In the magnetorheological brake of a prosthetic knee, 35 of these blades turn with the outer drum between 36 blades of the inner spline, and the fluid sheared between them makes the torque. From the common axis, the drum's bore has a radius of 24 and twelve round grooves of 2.5 diameter centred on radius 23.7, every 30° from 15°, of which those at 15° and 195° must stay open as filling channels; the spline's body has a radius of 17.5, and the chamber is 16.72 long with 0.035 of fluid wanted beside every blade. Each blade passes on 1.7 N m, must lead magnetic flux across its faces, and is needed 8,750 times a year.

Thickness comes from the stack: (16.72 − 72 x 0.035)/71 = 0.2 mm. Spring steel strip is sold in that gauge, stays flat and carries flux. At 8,750 a year a blanking die pays, and every blade comes out alike.

The ring runs from radius 17.8 to 23.9. That leaves 0.3 to the spline and 0.1 to the drum, and uses nearly the whole chamber for shear.

Ten round lugs of radius 1.17 enter the drum's grooves with 0.08 of play, so the blade can slide along and find its place between its neighbours. The two opposite places at 15° and 195° have no lug and leave the filling channels open. The torque puts 1.7/0.024 = 71 N on the lugs, or 7 N each. On about 0.9 x 0.2 mm that is 40 MPa.

The model, in OpenSCAD:

```openscad
// Outer blade.

$fn = 96;

BLADE_THICK = 0.2;
CHAMBER_IN = 17.5;
CHAMBER_OUT = 24;
GROOVES = 12;
GROOVE_D = 2.5;
GROOVE_START = 15;
GROOVE_OUT = CHAMBER_OUT - 0.3;
PORTS = [GROOVE_START, GROOVE_START + 180];

module blade() {
    linear_extrude(BLADE_THICK)
        difference() {
            union() {
                circle(CHAMBER_OUT - 0.1, $fn = 360);
                for (port = PORTS, k = [1 : GROOVES / 2 - 1])
                    rotate(port + 360 * k / GROOVES)
                        translate([GROOVE_OUT, 0])
                            circle(GROOVE_D / 2 - 0.08);
            }
            circle(CHAMBER_IN + 0.3, $fn = 360);
        }
}

blade();
```
